A spraying drone keeps its control electronics on a small shelf above its centre plate, under a cover. Design the shelf. Positions are from its centre, x across and y forward.

- It stands on four M3 threaded posts at x ±48, y ±68 mm.
- In the middle sits the flight controller, 54 x 72 mm and 87 g, on a foam pad of 48 x 66 mm.
- A power module (40 g) and a sensor hub (25 g), each 54 x 32 mm, are taped down at y +60 and y -60.
- Leads from both long sides of the controller must pass down to the plate below, along most of the shelf's length.
- A hard landing reaches 9 g.
- The air is damp and may carry crop chemicals.
- 1,000 are needed a year.

Everything mounts on one level, so a flat plate does the job: 110 x 160 mm, laser-cut from 1.5 mm 6061 sheet, tumbled and anodised against the damp. A laser needs no tool at this volume, and extra windows need no second set-up.

Two slots of 14 x 112 mm run beside the units. They start 36 mm from the centreline, 9 mm clear of the cases, so the leads drop straight down. Tumbling takes the sharp edges off for them.

A 30 x 48 mm window under the controller leaves a 9 mm rim for its foam pad. Two of 38 x 18 mm under the other units leave at least 7 mm for tape. Together they save about 11 g.

The units weigh 152 g, or 13 N at 9 g. Taken at mid-span between posts 136 mm apart, across the 52 mm of metal left there, that gives 23 MPa. The four post holes are 3.4 mm.

The part in CadQuery (millimetres):

```python
"""Deck."""

import cadquery as cq

CLEAR = {3: 3.4, 4: 4.5, 5: 5.5}
PLATE_T = 1.5
DECK_W = 110
DECK_L = 160
DECK_POSTS = [(x, y) for x in (-48, 48) for y in (-68, 68)]

deck = cq.Workplane("XY").rect(DECK_W, DECK_L).extrude(PLATE_T).edges("|Z").fillet(8)

posts = cq.Workplane("XY").pushPoints(DECK_POSTS).circle(CLEAR[3] / 2).extrude(PLATE_T)

cable_ways = (
    cq.Workplane("XY")
    .rarray(86, 1, 2, 1)
    .rect(14, 112)
    .extrude(PLATE_T)
    .edges("|Z")
    .fillet(6)
)

middle_window = cq.Workplane("XY").rect(30, 48).extrude(PLATE_T).edges("|Z").fillet(8)

end_windows = (
    cq.Workplane("XY")
    .rarray(1, 120, 1, 2)
    .rect(38, 18)
    .extrude(PLATE_T)
    .edges("|Z")
    .fillet(6)
)

result = deck.cut(posts).cut(cable_ways).cut(middle_window).cut(end_windows)
```
